At the end of each arm of a heavy drone, one piece joins motor and speed controller to the arm's tube. Datum: the rotor's axis where it crosses the tube's axis; x outward, z up.

Requirements:
- Tube: carbon, 50 mm outside, ending at x 20. It has a 5 mm hole on top at x −30 that marks upright, and a 25 mm cable hole on top at x −100. It must not be crushed at one point.
- Motor: seat at z 32, pilot 40 mm, four M5 screws at x ±15, y ±35, with heads below.
- Controller: same height, two M4 screws at x −105, y ±36.
- Guard: two M4 screws enter from the sides at x 0, y ±24, z 21.
- Cooling air rises beside the tube between x −65 and −30.
- Load: 540 N up and 35 N·m about the rotor's axis.
- 1200 a year.

Tube bore, seat and clamp lugs all run along x, so one profile gives them. At 1200 pieces of 152 mm, about 180 m a year, a die of our own is worthwhile. The 6061-T6 length is sawn, bored, milled and drilled.

The bore is 50.1 mm. As extruded it would stray by a few tenths, and either keep the tube out or press on it along lines, so the die leaves it at 48 mm and it is bored to size before the slit is cut. A 2 mm slit below and four M5 screws close it round the tube, which spreads the grip over the carbon. A 5 mm dowel through the top sets the rotor upright.

The lower half is cut away between x −95 and −28, which leaves two clamps, one under the motor and one under the controller. Between x −76 and −28 the top narrows to a 24 mm strap, so the air can pass.

The seat's wings are 5.5 mm thick. Each takes half the thrust 11 mm outside the web: 270 × 11 / 292 = 10 MPa. The same thickness gives the controller's M4 screws their thread.

CAD program (CadQuery, mm):

```python
"""Motor mount."""

from math import sqrt
import cadquery as cq

SIDES = (1, -1)
CLEAR = {3: 3.4, 4: 4.5, 5: 5.5, 6: 6.6, 8: 9}  # ISO 273 medium
MOUNT_FROM, MOUNT_TO, MOUNT_R, MOUNT_BORE = -122, 30, 28, 50.1
DECK_W, DECK_LOW, DECK_TOP, MOUNT_WEB = 82, 26.5, 32, 24
SLIT, LUG_W, LUG_LOW, LUG_GAP, CLAMP_Z, CLAMP_X = 2, 16, -39, (-95, -28), -32.5, (-115, -102, -18, 10)
DECK_WAIST = (-76, LUG_GAP[1], 12)  # between controller and motor only a strap is left, under the phase leads
MOTOR_SCREW, POD_WAY_X, POD_WAY_D = (15, 35), -100, 25
DOWEL_X, DOWEL = -30, (5, 12)  # through deck and tube: it sets the rotor upright, and the motor covers it
CARRIER_PILOT = 40
PILOT_SINK = 2.5
ESC_X = -105
ESC_SCREW_Y = 36
GUARD_SCREW_Z = 21


def lead_in(at, along, d, size):
    """What a 45 degree chamfer takes from the mouth of a bore."""
    return cq.Workplane(obj=cq.Solid.makeCone(d / 2 + size, d / 2 - 0.1, size + 0.1, cq.Vector(*at), cq.Vector(*along)))


MOTOR_SCREWS = [(a * MOTOR_SCREW[0], b * MOTOR_SCREW[1]) for a in SIDES for b in SIDES]
CLAMP_SCREWS = [(x, CLAMP_Z) for x in CLAMP_X]

length = MOUNT_TO - MOUNT_FROM
web_z = sqrt(MOUNT_R**2 - MOUNT_WEB**2)  # where the web leaves the tube
lug_z = -sqrt(MOUNT_R**2 - (LUG_W / 2) ** 2)  # where the lug leaves the tube

body = (
    cq.Workplane("YZ", origin=(MOUNT_FROM, 0, 0))
    .moveTo(LUG_W / 2, LUG_LOW)
    .lineTo(LUG_W / 2, lug_z)
    .threePointArc((MOUNT_R, 0), (MOUNT_WEB, web_z))
    .lineTo(MOUNT_WEB, DECK_LOW)
    .lineTo(DECK_W / 2, DECK_LOW)
    .lineTo(DECK_W / 2, DECK_TOP)
    .lineTo(-DECK_W / 2, DECK_TOP)
    .lineTo(-DECK_W / 2, DECK_LOW)
    .lineTo(-MOUNT_WEB, DECK_LOW)
    .lineTo(-MOUNT_WEB, web_z)
    .threePointArc((-MOUNT_R, 0), (-LUG_W / 2, lug_z))
    .lineTo(-LUG_W / 2, LUG_LOW)
    .close()
    .extrude(length)
    .edges("|X")
    .fillet(1)
)

bore = cq.Workplane("YZ", origin=(MOUNT_FROM, 0, 0)).circle(MOUNT_BORE / 2).extrude(length)
slit = (
    cq.Workplane("XY")
    .box(length, SLIT, -LUG_LOW, centered=(False, True, False))
    .translate((MOUNT_FROM, 0, LUG_LOW))
)
lug_gap = (
    cq.Workplane("XY")
    .box(LUG_GAP[1] - LUG_GAP[0], 2 * DECK_W, -LUG_LOW, centered=(False, True, False))
    .translate((LUG_GAP[0], 0, LUG_LOW))
)

start, stop, half = DECK_WAIST
waist = (
    cq.Workplane("XY")
    .pushPoints([((start + stop) / 2, a * (half + DECK_W / 2)) for a in SIDES])
    .rect(stop - start, DECK_W)
    .extrude(DECK_TOP)
    .edges("|Z")
    .fillet(7)
)

body = (
    body.cut(bore)
    .cut(slit)
    .cut(lug_gap)
    .cut(waist)
    .cut(lead_in((MOUNT_FROM, 0, 0), (1, 0, 0), MOUNT_BORE, 0.8))
)

# holes from the top of the deck
body = (
    body.copyWorkplane(cq.Workplane("XY", origin=(0, 0, DECK_TOP)))
    .pushPoints([(0, 0)])
    .hole(CARRIER_PILOT, PILOT_SINK)
    .pushPoints(MOTOR_SCREWS)
    .hole(CLEAR[5], DECK_TOP - DECK_LOW)
    .pushPoints([(ESC_X, a * ESC_SCREW_Y) for a in SIDES])
    .hole(4, DECK_TOP - DECK_LOW)
    .pushPoints([(POD_WAY_X, 0)])
    .hole(POD_WAY_D, 11)
    .pushPoints([(DOWEL_X, 0)])
    .hole(DOWEL[0] + 0.03, 8)
)

# clamp screws: clear in one lug, tapped in the other; guard screws through both webs
result = (
    body.copyWorkplane(cq.Workplane("XZ"))
    .pushPoints(CLAMP_SCREWS)
    .hole(CLEAR[5], LUG_W / 2)
    .copyWorkplane(cq.Workplane("XZ", origin=(0, -LUG_W / 2, 0)))
    .pushPoints(CLAMP_SCREWS)
    .hole(5, LUG_W / 2)
    .copyWorkplane(cq.Workplane("XZ", origin=(0, -MOUNT_WEB, 0)))
    .pushPoints([(0, GUARD_SCREW_Z)])
    .hole(4, 2 * MOUNT_WEB)
)
```
